This end shield closes the front of a servo motor and carries its fixed bearing, 52 × 15 mm, which starts 3 mm behind the mounting face; that face is the datum. Forward of it the motor needs the IEC FF165 interface: pilot 130 j6 × 3.5 mm and four M10 screws on 165 mm, within a 140 mm square. The housing starts at 11 mm with a 125 mm bore. Inside it, winding ends of 117 mm diameter begin at 12 mm, and the stator stack, which must not creep forward, at 23.5 mm. The winding ends leave a 76.8 mm bore for the rotor: its shaft's 38 mm collar begins at 19.5 mm, and its 73 mm end ring at 21.5 mm. Four M5 tie rods at 36.5 and 58 mm from the axis pull the housing on, and a 4 mm dowel at (41, −62) clocks it. The shield carries the motor's 14 kg and 27 Nm, at up to 120 °C, sealed to IP54. 2,000 are made a year.

Bearing seat, pilot, flange and housing spigot all meet here, so one casting replaces several turned pieces. At 2,000 a year a gravity die pays, and A356 casts well in it. Machined faces get 1 mm of stock.

The flange is 11 mm thick, enough to tap the M5 tie rods right through. Behind the pilot the web thins to 5 mm, with six ribs 4 mm wide and 4 mm high joining boss and rim. They end at 9 mm, 3 mm short of the winding.

The bearing drops in from the front against a lip of 45 mm bore, and a circlip groove locks it, which fixes the rotor lengthwise. The boss ends at 20.5 mm, 1 mm short of the rotor's end ring.

The rear spigot is 124.93 mm, to centre the housing, and holds an O-ring groove. It runs on to 22.8 mm, 0.7 mm short of the stack, so the stack can't creep out. Since the spigot centres, the dowel hole is 0.1 mm loose and only clocks. Counterbores 1 mm deep give the M10 heads a flat seat.

The flange's outer edges are broken by 0.3 mm at the front as at the rear, because hands meet them. The web's front face lies level with the flange's and is larger, about 7,600 mm² against 6,000, so a chamfer that went by area would take the web and leave the flange's front edges sharp. The program therefore picks the face with the longest outline.

The model, in build123d:

```python
"""Front shield."""

from math import cos, dist, radians, sin, tan
from build123d import *

LEAD, EDGE_BREAK = 0.5, 0.3  # lead-in chamfer; chamfer on milled edges that a hand meets
FRAME_PLAY = 0.07
DOWEL_PLAY = 0.1  # in the loose hole of a dowel that only clocks what a spigot centres
SEAT = 0.01
STOCK = 1  # on machined faces of the gravity die castings
FRONT_BEARING = (25, 52, 15)
CLIPS = {35: (33, 1.5, 3.9), 30: (28.6, 1.5, 3.5), 27: (25.6, 1.2, 3.1), 25: (23.9, 1.2, 3),  # DIN 471: groove, thickness, depth of the ring
         47: (49.5, 1.75, 4.4), 52: (55, 2, 4.7)}  # DIN 472
CLIP_PLAY = 0.1
CLEAR = {3: 3.4, 4: 4.5, 5: 5.5, 6: 6.6, 8: 9, 10: 11}
CORD_GROOVE = (2.8, 1.55)
FRAME_W, FRAME_CORNER_D = 140, 185
ADAPTER_X, ADAPTER_L = 126.5, 57.5
MOTOR_PILOT_D, MOTOR_PILOT_L, MOTOR_PCD = 130, 3.5, 165  # IEC 60072 FF165
MOTOR_SINK_D = 17
MOTOR_SINK_L = 1
SHIELD_T = 11
SPIGOT_GROOVE_Z = 2
TIE_AT = (36.5, 58)
FRAME_DOWEL, FRAME_DOWEL_AT = (4, 10), (41, -62)
STACK_PLAY = 0.7
WEB_T, BOSS_D, BOSS_LIP_D, BOSS_LIP_T, FRONT_BEARING_Z = 5, 62, 45, 2.5, 3  # front shield
RIB_W = 4
RIB_H = 4
RIBS = 6
STATOR_D = 125
STACK_X = 207.5
CAP_D = 117
MOTOR_X = ADAPTER_X + ADAPTER_L
UP = (Align.CENTER, Align.CENTER, Align.MIN)


def polar(r, angle):
    return r * cos(radians(angle)), r * sin(radians(angle))


def circle_of(pcd, angles=(0, 90, 180, 270)):
    return [polar(pcd / 2, a) for a in angles]


def pinwheel(x, y):
    return [(x, y), (-y, x), (-x, -y), (y, -x)]


def slope(length, angle):
    return length * tan(radians(angle))


def corners(section):
    """Points (radius, z) of a half section that is given by corners (diameter, z) and (diameter, z, chamfer)."""
    points, out = [(c[0] / 2, c[1]) for c in section], []
    for k, (corner, p) in enumerate(zip(section, points)):
        beside = (points[k - 1], points[(k + 1) % len(points)])
        out += [tuple(a + (b - a) * corner[2] / dist(p, q) for a, b in zip(p, q)) for q in beside] if len(corner) == 3 else [p]
    return out


def rounded(points):
    """A face from corners (x, y) and (x, y, radius)."""
    with BuildSketch(mode=Mode.PRIVATE) as face:
        with BuildLine():
            Polyline(*[p[:2] for p in points], close=True)
        make_face()
        for x, y, radius in (p for p in points if len(p) == 3):
            fillet(face.vertices().sort_by_distance((x, y, 0))[0], radius)
    return face.sketch


def turned(section):
    """The half section of a turned piece, ready to revolve about z."""
    return Plane.XZ * rounded(corners(section))


def moulded(section):
    """The same for a cast or forged shape, whose third numbers are radii."""
    return Plane.XZ * rounded([(c[0] / 2, *c[1:]) for c in section])


def groove(d, z, floor, width):
    """Corners of a groove in diameter d that starts at z; a negative width runs toward -z."""
    return [(d, z), (floor, z), (floor, z + width), (d, z + width)]


def clip_groove(size):
    return CLIPS[size][0], CLIPS[size][1] + CLIP_PLAY


def hole_section(d, depth, lead=0.0, point=True):
    """A blind hole from z = 0 downward, with its lead-in and the drill's point."""
    mouth = [(d + 2 * lead, 0), (d, -lead)] if lead else [(d, 0)]
    return [(0, 0), *mouth, (d, -depth), (0, -depth - point * slope(d / 2, 20))]


def cutter(section):
    with BuildPart(mode=Mode.PRIVATE) as tool:
        revolve(turned(section), Axis.Z)
    return tool.part


def from_rear(z, places):
    return [Location((x, y, z)) for x, y in places]


def square(width, corner_d):
    with BuildSketch(mode=Mode.PRIVATE) as face:
        Rectangle(width, width)
        Circle(corner_d / 2, mode=Mode.INTERSECT)
    return face.sketch


MOTOR_SCREWS = circle_of(MOTOR_PCD, (45, 135, 225, 315))


def dowel_hole(dowel, play=0):
    return hole_section(dowel[0] + play, dowel[1] / 2 + 1.5, 0.3)


def outline_edges(part, *levels):
    """The outer edges of a square flange's faces at those heights; its outline is the longest there, though the web's face at 0 is larger."""
    faces = [part.faces().filter_by(Plane.XY).filter_by_position(Axis.Z, z - 0.1, z + 0.1) for z in levels]
    return [edge for level in faces for edge in max(level, key=lambda face: face.outer_wire().length).outer_wire().edges()]


TIES = pinwheel(*TIE_AT)
FRONT_SEAT_Z = FRONT_BEARING_Z + FRONT_BEARING[2]
FRONT_BOSS_Z = (-2, FRONT_SEAT_Z + BOSS_LIP_T)
FRONT_END_Z = STACK_X - STACK_PLAY - MOTOR_X  # the spigot shuts the stack in against the housing's shoulder
FRONT_RING_D = CAP_D + 0.5
FRONT_GROOVE = (SHIELD_T + 2 * SPIGOT_GROOVE_Z, STATOR_D - 2 * CORD_GROOVE[1], CORD_GROOVE[0])
FRONT_CLIP_GROOVE = clip_groove(FRONT_BEARING[1])
FRONT_SHIELD = [(FRONT_BEARING[1], FRONT_BOSS_Z[0], LEAD), (BOSS_D + 6, FRONT_BOSS_Z[0]), (BOSS_D + 6, -MOTOR_PILOT_L),
                (MOTOR_PILOT_D - SEAT, -MOTOR_PILOT_L, LEAD), (MOTOR_PILOT_D - SEAT, 0), (FRAME_CORNER_D + 2, 0), (FRAME_CORNER_D + 2, SHIELD_T),
                (STATOR_D - FRAME_PLAY, SHIELD_T), *groove(STATOR_D - FRAME_PLAY, *FRONT_GROOVE), (STATOR_D - FRAME_PLAY, FRONT_END_Z, LEAD),
                (BOSS_D + 6, FRONT_END_Z), (BOSS_D + 6, FRONT_BOSS_Z[1] + 1), (BOSS_LIP_D, FRONT_BOSS_Z[1] + 1), (BOSS_LIP_D, FRONT_SEAT_Z),
                (FRONT_BEARING[1], FRONT_SEAT_Z), *groove(FRONT_BEARING[1], FRONT_BEARING_Z, FRONT_CLIP_GROOVE[0], -FRONT_CLIP_GROOVE[1])]


def front_shield_casting():
    front, rear, pilot, end = -STOCK, SHIELD_T + STOCK, -MOTOR_PILOT_L - STOCK, FRONT_END_Z + STOCK
    seat_d, taper = FRONT_BEARING[1] - 2 * STOCK, 2 * slope(rear - front, 2)
    with BuildPart() as casting:
        loft([Plane.XY.offset(z) * square(FRAME_W + more, FRAME_CORNER_D + more) for z, more in ((front, 2 * STOCK + taper), (rear, 2 * STOCK))])
        Hole(STATOR_D / 2 - 1)
        revolve(moulded([(seat_d, FRONT_BOSS_Z[0]), (BOSS_D, FRONT_BOSS_Z[0], 0.8), (BOSS_D + 2, 0, 1.5), (MOTOR_PILOT_D - 9, 0, 1.5),
                         (MOTOR_PILOT_D - 8, pilot), (MOTOR_PILOT_D + 2 * STOCK, pilot), (MOTOR_PILOT_D + 2 * STOCK + 0.4, front),
                         (STATOR_D + 2 * STOCK + 1, rear), (STATOR_D + 2 * STOCK, end), (FRONT_RING_D + 1, end),
                         (FRONT_RING_D - 0.5, WEB_T, 2), (BOSS_D + 1.4, WEB_T, 2), (BOSS_D, FRONT_BOSS_Z[1], 1),
                         (BOSS_LIP_D - 2 * STOCK - 0.3, FRONT_BOSS_Z[1]), (BOSS_LIP_D - 2 * STOCK, FRONT_SEAT_Z - STOCK),
                         (seat_d - 1.3, FRONT_SEAT_Z - STOCK, 0.8)]), Axis.Z)
        with BuildSketch(Plane.XY.offset(WEB_T)):
            with PolarLocations((BOSS_D + FRONT_RING_D) / 4, RIBS):
                Rectangle((FRONT_RING_D - BOSS_D) / 2 + 2, RIB_W)
        extrude(amount=RIB_H, taper=5)
        with Locations(*from_rear(front, MOTOR_SCREWS)):  # cored for the drill
            Cone(CLEAR[10] / 2 - STOCK - 0.7, CLEAR[10] / 2 - STOCK, rear - front, align=UP, mode=Mode.SUBTRACT)
    return casting.part


with BuildPart() as shield:
    add(front_shield_casting())
    revolve(turned(FRONT_SHIELD), Axis.Z, mode=Mode.INTERSECT)
    extrude(square(FRAME_W, FRAME_CORNER_D), 2 * FRONT_END_Z, both=True, mode=Mode.INTERSECT)
    chamfer(outline_edges(shield, 0, SHIELD_T), EDGE_BREAK)
    with Locations(*from_rear(SHIELD_T, MOTOR_SCREWS)):
        CounterBoreHole(CLEAR[10] / 2, MOTOR_SINK_D / 2, MOTOR_SINK_L)
    with Locations(*TIES):
        Hole(2.5)  # M5
    with Locations(*from_rear(SHIELD_T, [FRAME_DOWEL_AT])):
        add(cutter(dowel_hole(FRAME_DOWEL, DOWEL_PLAY)), mode=Mode.SUBTRACT)

result = shield.part
```
